An electrical cabinet of 35 kg, with a screen on an arm, hangs at the head end of a mobile couch, and two of these members carry it. Each stands on the flat top of a 30 mm wide steel cross tube and is welded there; a 30 mm square bar is welded across both tops, 220 mm up. The cabinet is held from inside by M6 screws, 25 and 195 mm above the foot, in the face towards it. Its centre of mass lies 145 mm out from the member's axis, and somebody may lean on its door with 300 N, 273 mm out. The back of the member is out of reach once welded. Yearly need: 60.

Cabinet and leaning person together make about 132 N m, or 66 N m for each member. Square tube of 30 x 30 x 3 in S355, sawn to 220 mm, matches the width of the cross tube below and of the bar above.

Nobody can reach a nut behind the screws, so the cabinet's face gets two 9 mm holes for M6 blind rivet nuts, drilled through that wall only. These nuts grip sheet of up to 3 mm, which sets the upper limit for the wall. The lower hole lies close to the foot, where the moment is greatest. The net section there still has about 1,950 mm³, which gives 34 MPa. Both ends are closed by welding, but the open nut holes let the air out, so no separate vent is needed.

The part in CadQuery (millimetres):

```python
"""Upright. It lies along x about its middle, with its foot at -x and the cabinet's side at +z; RAIL_TOP, where the foot stands, and CABINET_BOLT_Z are heights over the floor."""

import cadquery as cq

RIVET_NUT = {5: (7, 10, 1, 12), 6: (9, 13, 1.5, 14)}  # hole, head, its thickness, length
RAIL_TOP = 275
STOUT_TUBE = (30, 30, 3)
UPRIGHT_H = 220
CABINET_BOLT_Z = (300, 470)


def box_tube(length, section):
    """Rectangular steel tube along x."""
    wide, high, wall = section
    bore = (
        cq.Workplane("XY")
        .box(length, wide - 2 * wall, high - 2 * wall)
        .edges("|X")
        .fillet(1)
    )
    return (
        cq.Workplane("XY")
        .box(length, wide, high)
        .edges("|X")
        .fillet(wall + 1)
        .cut(bore)
    )


tube = (
    box_tube(UPRIGHT_H, STOUT_TUBE)
    .copyWorkplane(cq.Workplane("XY", origin=(0, 0, STOUT_TUBE[1] / 2)))
    .pushPoints([(z - RAIL_TOP - UPRIGHT_H / 2, 0) for z in CABINET_BOLT_Z])
    .circle(RIVET_NUT[6][0] / 2)
    .cutBlind(-(STOUT_TUBE[2] + 1))
)

result = tube
```
